Each wheel drive of our cart hangs from this part; 80 a year. Datum: the wheel's axis and the part's outer face. Angles rise from horizontal.

- Inboard: the axle's 80 mm square end plate, centred 104 above the axis, with four M8 screws on a 60 mm square.
- Outer face: the drive housing, with a 124 flange, a spigot 95.9 across and 2.7 long, and six M5 screws on 112 from 0°.
- Within the spigot: a brake, three M4 on 66 from 90°. Its flange shuts in a 19 x 6 bearing, which floats 0.5 on a 1 mm wave washer.
- Inboard: a cover, three M4 on 112 from 90°, and a circuit board, three M3 on 46 from 30°.
- Leads pass at radius 41.5, at 30° and 150°. A 10 mm magnet holder turns on the axis.

A kerb pushes the tyre back with 3.7 kN, 76 outboard.

I choose 12 mm 6061-T6 plate: a 124 mm round with an 80 mm wide ear. The kerb twists the ear with 3.7 kN x 82 mm = 303 N m, about 88 MPa in shear, where the alloy yields near 160. The thickness also gives the M8 threads one and a half diameters.

The outline is laser-cut. Pilot, bearing seat and holes are then machined in one set-up, so that rotor and housing share an axis.

The pilot is 96 across and 3 deep, 0.3 deeper than the spigot, so only the housing's flange bears. The bearing's seat is 7.5 deep: 6 for the bearing, 1 for the washer and 0.5 of float. Behind it a 15 mm hole clears the magnet holder and leaves a 2 mm ledge for the washer.

Two 10 mm holes pass the leads. A 44 mm window lightens the ear between its screws, and 30 mm radii blend ear and round.

The model, in build123d:

```python
"""Wheel bracket. Carries the housing and the brake, and the rotor's tail bearing."""

import math
from build123d import *

TIGHT = 0.02
CLEAR = {3: 3.4, 4: 4.5, 5: 5.5, 6: 6.6, 8: 9}
BRACKET_D, BRACKET_T = 124, 12
EAR_RISE, EAR_W, EAR_HOLES, EAR_WINDOW = 104, 80, 60, 44
PILOT_D, PILOT_H, HOUSING_PCD = 96, 3, 112
WAY_D = 10
WAY_PCD = 83
MOTOR_WAY = 30
SIGNAL_WAY = 150
HUB_BOARD_PCD = 46
BRAKE_PCD = 66
TAIL_BEARING_Z = -9.5
WAVE_WASHER = (15.3, 18.6, 0.25, 1)
TAIL_SEAT = 19 + TIGHT
TAIL_HOLE = 15
TAIL_FLOOR = TAIL_BEARING_Z - WAVE_WASHER[3]


def polar(radius, angle):
    return radius * math.cos(math.radians(angle)), radius * math.sin(math.radians(angle))


def circle_of(diameter, count, start=0):
    """Points evenly spaced on a pitch circle."""
    return [polar(diameter / 2, start + k * 360 / count) for k in range(count)]


def corners_of(length, width, x=0, y=0):
    return [(x + i * length / 2, y + j * width / 2) for i in (-1, 1) for j in (-1, 1)]


def lathed(*corners):
    """A turned body about z, from the corners of its half section: (diameter, z) or (diameter, z, chamfer)."""
    with BuildPart() as body:
        with BuildSketch(Plane.XZ) as half:
            Polygon(*[(corner[0] / 2, corner[1]) for corner in corners], align=None)
            for d, z, size in (corner for corner in corners if len(corner) > 2):
                chamfer(half.vertices().sort_by_distance((d / 2, z, 0))[0], size)
        revolve(axis=Axis.Z)
    return body.part


HOUSING_SCREWS, BRAKE_SCREWS, BOARD_SCREWS = circle_of(HOUSING_PCD, 6), circle_of(BRAKE_PCD, 3, 90), circle_of(HUB_BOARD_PCD, 3, 30)
EAR_BOLTS = corners_of(EAR_HOLES, EAR_HOLES, 0, EAR_RISE)
CABLE_WAYS = [polar(WAY_PCD / 2, angle) for angle in (MOTOR_WAY, SIGNAL_WAY)]
CAP_SCREWS = circle_of(HOUSING_PCD, 3, 90)


def bracket_outline():
    with BuildSketch() as outline:
        Circle(BRACKET_D / 2)
        RectangleRounded(EAR_W, EAR_RISE + EAR_W / 2, 8, align=(Align.CENTER, Align.MIN))
        fillet([v for v in outline.vertices() if 20 < v.Y < BRACKET_D / 2], 30)
        with Locations((0, EAR_RISE)):
            Circle(EAR_WINDOW / 2, mode=Mode.SUBTRACT)
    return outline.face()


with BuildPart() as bracket:
    extrude(bracket_outline(), amount=BRACKET_T, dir=(0, 0, -1))
    add(lathed((0, 0), (PILOT_D, 0), (PILOT_D, -PILOT_H), (TAIL_SEAT, -PILOT_H), (TAIL_SEAT, TAIL_FLOOR), (TAIL_HOLE, TAIL_FLOOR), (TAIL_HOLE, -BRACKET_T), (0, -BRACKET_T)), mode=Mode.SUBTRACT)
    for points, d in ((EAR_BOLTS, 8), (HOUSING_SCREWS, CLEAR[5]), (BRAKE_SCREWS + CAP_SCREWS, 4), (BOARD_SCREWS, 3), (CABLE_WAYS, WAY_D)):
        with Locations(*points):
            Hole(d / 2)

result = bracket.part
```
